Threaded anchorage for a removable chain cover on a washer's table.

- It sits under a ledge of 1.5 mm sheet that is folded inward from the trough wall. Datum: the wall's outer face.
- Two M6 screws come from above, 21 mm inboard and 300 mm apart along the wall.
- The ledge's underside is free from 1.5 to 34.5 mm inboard, between the wall and a lip 15 mm deep. Both inside bends have a radius of 1.5 mm.
- Usual stack: 1.5 mm cover on the 1.5 mm ledge, with screws 10 mm long. At one place a guard's 1.5 mm foot is added, with screws 12 mm long.
- The screws are undone for service. With the cover on, nobody can reach under the ledge to hold a nut.
- Load: only the cover's hold-down, and at that one place the guard's too. Wet and alkaline.
- 160 a year are needed.

Since nobody can hold a nut under the closed cover, the thread has to be fixed there. The 1.5 mm ledge itself would give an M6 screw only one and a half turns.

I use a bar 6 mm thick, which gives six full turns at 1 mm pitch. A 10 mm screw through 3 mm of sheet reaches 7 mm down, and a 12 mm screw through 4.5 mm reaches 7.5 mm, so both fill the thread.

One bar carries both holes, 300 mm apart. Their spacing is then fixed before welding, and there is one piece to place instead of two nuts. It is 330 mm long, with 15 mm beyond each hole. At 20 mm wide and centred on the screws, it stays 3.5 mm from the lip and clear of both bends, so it lies flat.

The outline is laser-cut from stainless 304 plate, and the holes are drilled and tapped. TIG welds hold it to the ledge.

The model, in build123d:

```python
"""Nut bar, about the middle of the face that lies against the ledge. y runs along the wall and z points down; the wall's outer face is 21 mm from the origin, across the bar."""

from build123d import *

SIDES = (1, -1)  # toward either end of the bar
COVER_SCREW_PITCH = 300
NUT_BAR = (20, COVER_SCREW_PITCH + 30, 6)


def level(z=0):
    return Plane.XY.offset(z)


def boss(plane, d, length, at=((0, 0),), bore=0, mode=Mode.ADD):
    with BuildSketch(plane) as s:
        with Locations(*at):
            Circle(d / 2)
            if bore:
                Circle(bore / 2, mode=Mode.SUBTRACT)
    extrude(s.sketch, amount=length, dir=plane.z_dir, mode=mode)


def drill(plane, d, depth, at=((0, 0),)):
    boss(plane, d, depth, at, mode=Mode.SUBTRACT)


def pad(plane, w, h, length, r=0, at=((0, 0),), wall=0, mode=Mode.ADD):
    with BuildSketch(plane) as s:
        with Locations(*at):
            RectangleRounded(w, h, r) if r else Rectangle(w, h)
            if wall:
                Rectangle(w - 2 * wall, h - 2 * wall, mode=Mode.SUBTRACT)
    extrude(s.sketch, amount=length, dir=plane.z_dir, mode=mode)


def plate(w, h, t, holes=(), r=0):
    """Flat piece on z = 0; holes are (diameter, places)."""
    with BuildPart() as p:
        pad(level(), w, h, t, r)
        for d, at in holes:
            drill(level(), d, t, at)
    return p.part


result = plate(*NUT_BAR, [(6, [(0, s * COVER_SCREW_PITCH / 2) for s in SIDES])])
```
